Between two links of a robot arm runs an open groove, through which fitters reach the coupling screws. In service a rubber band closes it. This part lies under the band and keeps it from sinking into the groove and rubbing on the side that turns.
- The groove is 8 wide, between rims of Ø144 to 145.
- On one side it stands on a flat rim face, from Ø140 to Ø144.
- On the other side it reaches over a step, Ø139.6 and 1.5 high, which in two of the three places turns against it at up to 178°/s.
- The band presses inward all round.
- It goes on and comes off with the arm assembled, and must not need grease.
- Dust and splashes; 900 a year.

As the arm is already joined when this goes on, a closed ring is out. I make a strip of acetal, laser-cut and bent hot round a form to 358°. The slit is a little over 2 mm, and the ring springs open to go into the groove. Acetal slides dry on painted or machined aluminium; at the step the speed is only about 0.2 m/s.

It is 0.8 thick, thin enough to open by hand. The height is 7.6, so 0.4 mm stays free in the 8 mm groove and the ring cannot jam between the two sides. It overlaps the 1.5 mm step by 1.1 mm.

The bore is formed to Ø139.9, 0.15 mm clear of the step all round. The band then closes the slit slightly and lays the ring on the step. A moulding tool would buy nothing for so plain a strip.

The part in CadQuery (millimetres):

```python
"""Large cover ring. A slit ring that snaps into the coupling groove and slides on the spigot."""

import cadquery as cq

SPIGOT = (2.2, 1.5)  # step on which the cover ring slides: depth, height
COVER_RING_T = 0.8
COVER_RING_PLAY = 0.15
COVER_RING_ARC = 358
BAND_GAP = 0.4

d = 146  # barrel
band = 8  # width of the coupling groove
step = 1

r = d / 2
neck_r = r - step
spigot_r = neck_r - SPIGOT[0]

inner, top = spigot_r + COVER_RING_PLAY, band - BAND_GAP
cover = (
    cq.Workplane("XZ")
    .moveTo(inner, 0)
    .rect(COVER_RING_T, top, centered=False)
    .revolve(COVER_RING_ARC, (0, 0, 0), (0, 1, 0))
)

result = cover
```
